Behind a cabinet's doors a thin sheet guard keeps hands off 220 V parts, and it may come off only with a key. It is held at four points by M4 screws put in from the front, 12 mm inside the upper and lower edges of the door opening. Along each edge runs a steel strip 3.4 mm thick, flush with the opening; its rear edge lies in the plane of the guard's back. This part gives one screw its thread and passes the load to that strip. Allow 50 N at the screw, pushing inward or pulling out. It is painted with the cabinet, but its thread must stay bare, because the guard is earthed through its screws. 600 are needed a year.

A small flat plate does this without a fold. It stands against the strip's rear edge, overlaps it by its full 3.42 mm thickness, and is welded there. Its front face then lies in the plane of the guard's back, so the guard screws down flat.

I cut it by laser from 3.42 mm DC01, which welds and paints with the cabinet. The thickness gives M4 nearly five turns of thread, so no separate nut is needed. The thread is plugged while the cabinet is painted, so that the screw meets bare steel and earths the guard.

The threaded hole is centred 12 mm past the strip, and the plate ends 10 mm beyond that centre. A width of 24 mm makes a sound weld. With 50 N at the screw, the bending at the strip is 50 x 12 / (24 x 3.42² / 6) = 13 MPa. Corners are rounded to 2 mm for the paint and for hands.

CAD program (CadQuery, mm):

```python
"""Guard tab."""

import cadquery as cq

GA10 = 3.42
TAB = (24, 10)
GUARD_SCREW_IN = 12


def sill_tab(hole, hole_up):
    return (
        cq.Workplane("XY")
        .center(0, (hole_up + TAB[1] - GA10) / 2)
        .rect(TAB[0], hole_up + TAB[1] + GA10)
        .extrude(GA10)
        .edges("|Z")
        .fillet(2)
        .faces(">Z")
        .workplane(origin=(0, hole_up, GA10))
        .hole(hole)
    )


def make_guard_tab():
    return sill_tab(4, GUARD_SCREW_IN)


result = make_guard_tab()
```
